Rear body of a switch block; two blocks make a 160 A changeover switch. z counts from the mounting plate, x and y from the block's centre.
- Four bays at 35 mm pitch: three poles now, four later
- Rotor per pole: 25 mm diameter, with a 10 mm foot down to z 3.2; its contact bars sweep a radius of 32.5 mm from z 13 up
- Two fixed contacts per pole, back faces at z 17, screwed at (7.5, 38) and (-7.5, -38) from the rotor axis
- Contact pads 20 mm wide; M8 terminals at y ±56.5 with captive nuts, 15 N m; bars up to 25 mm wide
- Nut holders drop in from the front, under the pads: 24 mm wide down to z 9, 14.6 mm down to z 0, with ears 20 mm wide down to z 3
- Arc chutes 13 x 33 x 19.7 mm, standing at z 2.5; gas leaves toward the terminals
- Front housing seats at z 54, screws at (±35, 0), (0, ±44); its side skirts, 1.2 mm thick and 83 mm long, lap the side walls down to z 32
- Phase barriers slide into keyhole grooves at x 0 and ±35, y ±60.3: 5 mm, with a 2.6 mm slit
- A terminal shield plugs into 3.8 mm holes in both ends, 11.7 mm to each side of a bay's centre at z 4.6
- M4 panel screws at 70 x 100 mm, driven from the front
- 8 kV impulse between poles; hot copper; indoors
- Room: 141 x 132 mm
- 20,000 a year

Hot contacts are screwed straight to this part, so it is pressed in glass-filled polyester (BMC), which does not creep under them as a thermoplastic would.

Each pole has its own chamber, 29.6 mm wide at the front. At 35 mm pitch that leaves partitions of 5.4 mm, which thicken toward the back with the 0.5 degree draft. The contacts lie on solid seats at z 17 with pilot holes 11 mm deep. Pockets 20.3 mm wide key the pads, so the terminal torque does not rest on one small screw. The terminal bays narrow from 26.8 to 26.2 mm at the pad, and to 25.6 mm beside the panel screw's post, which still admits a 25 mm bar, with 0.6 mm to spare. All of that lies on the side away from the post: a bar centred on the terminal just touches the post, but a 9 mm hole for the M8 screw lets it shift by 0.5 mm, and 0.3 mm centres it in the gap.

The floor is 2.5 mm thick. A platform up to z 6.5 gives the rotor's foot a blind bearing 4 mm deep and stops the inner ends of the chutes. Openings in the end walls let the gas out.

Panel screws pass through 9.4 mm posts between the bays. The fourth bay is always moulded, so one tool serves both versions.

The part in CadQuery (millimetres):

```python
"""Base."""

import math
import cadquery as cq

DRAFT = 0.5
WALL = 2.5
PLAY = 0.2
PITCH = 35
BAYS = [(k - 1.5) * PITCH for k in range(4)]
PARTITIONS = [-PITCH, 0, PITCH]
BLOCK_W = 140
SIDE_H = 95
END_W = 137.4
BLOCK_H = 131
SEAM = 54
FLOOR = 2.5
PLATFORM = 6.5
CHAMBER_W = 29.6
CHAMBER_Y = 42
LEAF = 1.4
BAY_W = 26.8
BAY_Y = 46
POST_Z = 9
NOTCH_W = 15
POCKET_Y, POCKET_Z = 56, 3
BARRIER_Y, BARRIER_D, BARRIER_SLIT = 60.3, 5, 2.6
MOUNT_Y = 50
MOUNT_D = 5.5
MOUNTS = [(x, y) for x in (-PITCH, PITCH) for y in (-MOUNT_Y, MOUNT_Y)]
SHIELD_X, SHIELD_Z, SHIELD_D, SHIELD_DEPTH = 11.7, 4.6, 3.8, 8
SKIRT_H = 83
SKIRT_Z = 32
CASE_SCREWS = [(-PITCH, 0), (PITCH, 0), (0, -44), (0, 44)]
PAD_Z = 17
PAD_T = 4
PAD_W = 20
SNUG = 0.15
NECK = (-1, 12.2)
NECK_Y = 49
CONTACT_SCREW = (7.5, 38)
FOOT_D = 10
BAR_R = 32.5
SWEEP = BAR_R + 1.5
CHUTE_L = 19.7
CHUTE_Y = CHAMBER_Y - 0.6
VENT = (-9.8, -4)
PILOT_D = 2.5


def both_ends(xs, x, y):
    """A point's places in the bays at xs, each also turned half round: the top and the bottom end of a bay."""
    return [(bay + side * x, side * y) for bay in xs for side in (1, -1)]


def growth(z, z0, z1, true_at, draft=DRAFT):
    """How far a wall stands outside its drawn place at z, when the draft narrows from z0 to z1."""
    ref = z0 if true_at is None else true_at
    way = 1 if z1 > z0 else -1
    return (ref - z) * way * math.tan(math.radians(draft))


def blocks(places, w, h, z0, z1, true_at=None):
    """Drafted rectangular blocks; they have their drawn sizes at z0, or at true_at."""
    g = 2 * growth(z0, z0, z1, true_at)
    return (
        cq.Workplane("XY", origin=(0, 0, z0))
        .pushPoints(places)
        .rect(w + g, h + g)
        .extrude(z1 - z0, taper=DRAFT)
    )


def patch(xs, x0, x1, y0, y1, z0, z1, true_at=None):
    """Drafted blocks at both ends of the bays at xs, by their sides."""
    places = both_ends(xs, (x0 + x1) / 2, (y0 + y1) / 2)
    return blocks(places, x1 - x0, y1 - y0, z0, z1, true_at)


def circles(places, d, z0, z1, true_at=None, draft=DRAFT):
    """Drafted round pins."""
    r0, r1 = [d / 2 + growth(z, z0, z1, true_at, draft) for z in (z0, z1)]
    pin = cq.Solid.makeCone(r0, r1, abs(z1 - z0), cq.Vector(0, 0, 0), cq.Vector(0, 0, 1 if z1 > z0 else -1))
    return cq.Workplane("XY", origin=(0, 0, z0)).pushPoints(places).eachpoint(pin)


def shield_holes():
    """Holes for a terminal shield, in the posts behind each bay."""
    pins = (
        cq.Workplane("XZ", origin=(0, BLOCK_H / 2 - SHIELD_DEPTH, 0))
        .pushPoints([(x + side * SHIELD_X, SHIELD_Z) for x in BAYS for side in (-1, 1)])
        .circle(SHIELD_D / 2)
        .extrude(-40)
    )
    return pins, pins.rotate((0, 0, 0), (0, 0, 1), 180)


base = (
    blocks([(0, 0)], BLOCK_W, SIDE_H, 0, SEAM, SEAM)
    .union(blocks([(0, 0)], END_W, 118, 0, SEAM, SEAM))
    .union(blocks([(0, 0)], END_W - 0.8, BLOCK_H, 0, SEAM, SEAM))
)

# pole chambers
chambers = blocks([(x, 0) for x in BAYS], CHAMBER_W, 2 * CHAMBER_Y, SEAM, FLOOR)
base = base.cut(chambers.cut(circles(CASE_SCREWS[:2], 8, SEAM, FLOOR, draft=-DRAFT)))
base = base.union(blocks([(0, 0)], BLOCK_W - WALL, 2 * (CHUTE_Y - CHUTE_L - PLAY), FLOOR, PLATFORM))

# seats of the fixed contacts
base = base.union(patch(BAYS, NECK[0], CHAMBER_W / 2 + 1, SWEEP, CHAMBER_Y + 1, FLOOR, PAD_Z))
base = base.cut(circles([(x, 0) for x in BAYS], FOOT_D + PLAY, PLATFORM, FLOOR, FLOOR))

# terminal bays
bays = patch(BAYS, -BAY_W / 2, BAY_W / 2, BAY_Y, BLOCK_H, SEAM, PAD_Z + PAD_T - 0.5)
base = base.cut(bays.cut(circles(MOUNTS, 9.4, SEAM, PAD_Z + PAD_T - 0.5, draft=-DRAFT)))
base = base.cut(patch(BAYS, -BAY_W / 2, BAY_W / 2, POCKET_Y - 1, BLOCK_H, PAD_Z + PAD_T, POST_Z, SEAM))

# pockets key the pads and the nut holders' ears
base = base.cut(
    patch(BAYS, -PAD_W / 2 - SNUG, PAD_W / 2 + SNUG, BAY_Y + 0.4, POCKET_Y, PAD_Z + PAD_T, POCKET_Z, PAD_Z)
)
base = base.cut(patch(BAYS, -NOTCH_W / 2 - 0.4, NOTCH_W / 2 + 0.4, BAY_Y, BLOCK_H, POST_Z, 0, SEAM))

# ways through the end walls
base = base.cut(patch(BAYS, NECK[0] - SNUG, NECK[1] + SNUG, CHAMBER_Y - 2, NECK_Y + 2.5, SEAM, PAD_Z, PAD_Z))

# vents
base = base.cut(patch(BAYS, VENT[0], 0, CHAMBER_Y - 2, BAY_Y + 2, SEAM, PAD_Z + PAD_T + 1))
base = base.cut(circles(both_ends(BAYS, *CONTACT_SCREW), PILOT_D, PAD_Z, PAD_Z - 11))

# rebates for the side skirts
base = base.cut(
    patch([0], BAYS[-1] + CHAMBER_W / 2 + LEAF, BLOCK_W, -SKIRT_H / 2, SKIRT_H / 2, SEAM, SKIRT_Z)
)

# keyhole grooves for the phase barriers
base = base.cut(circles(both_ends(PARTITIONS, 0, BARRIER_Y), BARRIER_D, SEAM, 0))
base = base.cut(
    patch(PARTITIONS, -BARRIER_SLIT / 2, BARRIER_SLIT / 2, BARRIER_Y, BLOCK_H / 2 + 2, SEAM, 0)
)
base = base.cut(circles(MOUNTS, MOUNT_D, SEAM, 0))
base = base.cut(circles(CASE_SCREWS, PILOT_D, SEAM, SEAM - 16))
for row in shield_holes():
    base = base.cut(row)

result = base
```
